- Base of a microscope's folding eyepiece tube: takes the beam up to the hinge of two swinging arms. 250 a year.
- Datum: where the beam enters the underside; y toward the hinge, z along the beam.
- Below: a flat housing with M4 threads at (0, −22) and (±30, 48).
- A bought prism, 22 x 22 in section, lies from y = −11 to 51 and shifts the beam to y = 40.
- Hinge at (0, 40): a ring 32 outside, 26 inside, 5 long, half of it sunk here. The arms' 42 mm knuckles stand one over the other, with a wave spring between: it presses the lower one down around the ring with 100 N, and the upper one up against the hub.
- Each arm ends in a 54 mm barrel, 52 from the hinge, its foot level with the lower knuckle's. It swings from 32 to 46 degrees off −y. A 3 mm pin, 74.5 from the hinge, reaches 2 below it and ends the swing.
- A hub's post, 32 wide, stands at y = 62 to 76, with M4 threads above (±9, 69).
- No stray light.

The prism sets the height: 1 mm below it, 22 of glass and 3 of roof make 26 mm. I mill the body from 6061 plate and anodise it black against stray light. At 250 a year a casting would still need all these seats milled.

The prism's pocket is 24 wide and 23 deep, open below. On top, only a land under knuckle and post stands at full height. The rest lies 0.4 lower, so the barrels swing without rubbing. Two arc slots, 3.3 wide, stop the pins and leave 0.5 under their tips.

The housing's screws go in from above and the hub's from below. All heads are sunk, so the underside sits flat and the barrels pass over.

Where the pocket runs under the ring's seat, only 0.5 mm of metal is left. I accept that, because the 100 N goes into the land outside the ring.

The model, in FreeCAD:

```python
"""Binocular body. A prism in its underside takes the beam up to the hinge of the two wings. Only the lower knuckle and the hub's post stand on its land:
the barrels swing clear of it, and the wave spring holds the upper knuckle against the hub."""

import FreeCAD as App
import Part
from FreeCAD import Vector
from math import cos, degrees, radians, sin, tan


def span(size, middle=0):
    return middle - size / 2, middle + size / 2


UP = Vector(0, 0, 1)
DOWN = Vector(0, 0, -1)
CLEAR = {2: 2.4, 2.5: 2.9, 3: 3.4, 4: 4.5, 5: 5.5, 6: 6.6}  # ISO 273 medium
PIN_D = 3
BINO_T = 26
HINGE_Y = 40
WING_ANGLE = 40
WING_RANGE = (-8, 6)
HUB_POST = (22, 36)
BINO_SCREWS = [(0, -22), (-30, 48), (30, 48)]
HUB_SCREWS = [(x, 29) for x in span(18)]
KNUCKLE_D = 42
WING_PIN_R = 74.5
HINGE_RING = (26, 32, 5)
WING_PLAY = 0.4  # under the wings' barrels
GLASS_S = 22


def outline(points):
    """A face through rounded corners (x, y, r)."""
    corners = [Vector(x, y, 0) for x, y, r in points]
    arcs = []
    for i, (x, y, r) in enumerate(points):
        corner = corners[i]
        back = (corners[i - 1] - corner).normalize()
        ahead = (corners[(i + 1) % len(corners)] - corner).normalize()
        half_angle = back.getAngle(ahead) / 2
        reach = r / tan(half_angle)
        middle = (back + ahead).normalize() * (r / sin(half_angle) - r)
        arcs.append((corner + back * reach, corner + middle, corner + ahead * reach))
    edges = []
    for i, arc in enumerate(arcs):
        edges.append(Part.LineSegment(arcs[i - 1][2], arc[0]).toShape())
        edges.append(Part.Arc(*arc).toShape())
    return Part.Face(Part.Wire(edges))


def rounded(xs, ys, r):
    return outline([(xs[0], ys[0], r), (xs[1], ys[0], r), (xs[1], ys[1], r), (xs[0], ys[1], r)])


def prism(face, ends):
    """The face drawn out between two heights."""
    return face.translated(Vector(0, 0, ends[0])).extrude(Vector(0, 0, ends[1] - ends[0]))


def counterbore(shape, spots, way, d, head, sunk, depth):
    for spot in spots:
        shape = shape.cut(Part.makeCylinder(head / 2, sunk, spot, way))
        shape = shape.cut(Part.makeCylinder(CLEAR[d] / 2, depth, spot, way))
    return shape


def polar(radius, angle):
    return Vector(radius * cos(radians(angle)), radius * sin(radians(angle)), 0)


def arc_slot(radius, width, start, sweep):
    end, r = start + sweep, width / 2
    inner, outer = radius - r, radius + r
    return Part.Face(Part.Wire([
        Part.Arc(polar(outer, start), polar(outer, start + sweep / 2), polar(outer, end)).toShape(),
        Part.Arc(polar(outer, end), polar(radius, end) + polar(r, end + 90), polar(inner, end)).toShape(),
        Part.Arc(polar(inner, end), polar(inner, start + sweep / 2), polar(inner, start)).toShape(),
        Part.Arc(polar(inner, start), polar(radius, start) + polar(r, start - 90), polar(outer, start)).toShape(),
    ]))


def wing_slots():
    """In these the wings' pins run from stop to stop."""
    slack = degrees(0.15 / WING_PIN_R)
    start, sweep = WING_ANGLE + WING_RANGE[0] + slack, WING_RANGE[1] - WING_RANGE[0] - 2 * slack
    return [arc_slot(WING_PIN_R, PIN_D + 0.3, a, sweep).translated(Vector(0, HINGE_Y, 0))
            for a in (270 + start, 270 - start - sweep)]


half, hinge = [(64, -31, 28), (64, 16, 24), (28, HINGE_Y + HUB_POST[1], 12)], Vector(0, HINGE_Y, BINO_T)
body = prism(outline(half + [(-x, y, r) for x, y, r in reversed(half)]), (0, BINO_T - WING_PLAY))

left, right = span(KNUCKLE_D)
top = HINGE_Y + HUB_POST[1] - 1
knuckle = Part.Arc(Vector(left, HINGE_Y, 0), Vector(0, HINGE_Y - KNUCKLE_D / 2, 0), Vector(right, HINGE_Y, 0)).toShape()
post = Part.makePolygon([Vector(right, HINGE_Y, 0), Vector(right, top, 0), Vector(left, top, 0), Vector(left, HINGE_Y, 0)])
land = Part.Face(Part.Wire([knuckle] + post.Edges))
body = body.fuse(prism(land, (BINO_T - WING_PLAY, BINO_T))).removeSplitter()

body = body.cut(prism(rounded(span(GLASS_S + 2), (-14, HINGE_Y + 14), 4.2), (0, GLASS_S + 1)))
seat, deep = HINGE_RING[1] / 2, HINGE_RING[2] / 2
body = body.cut(Part.makeCone(seat + 0.6, seat, 0.6, hinge, DOWN))
body = body.cut(Part.makeCylinder(seat, deep, hinge, DOWN))
body = body.cut(Part.makeCylinder(HINGE_RING[0] / 2, BINO_T - GLASS_S - 1, hinge, DOWN))
for slot in wing_slots():
    body = body.cut(prism(slot, (BINO_T - 2.5, BINO_T)))
body = counterbore(body, [Vector(x, y, BINO_T) for x, y in BINO_SCREWS], DOWN, 4, 8, 8, BINO_T)
body = counterbore(body, [Vector(x, HINGE_Y + y, 0) for x, y in HUB_SCREWS], UP, 4, 8, 8, BINO_T)

result = body
Part.show(result)
```
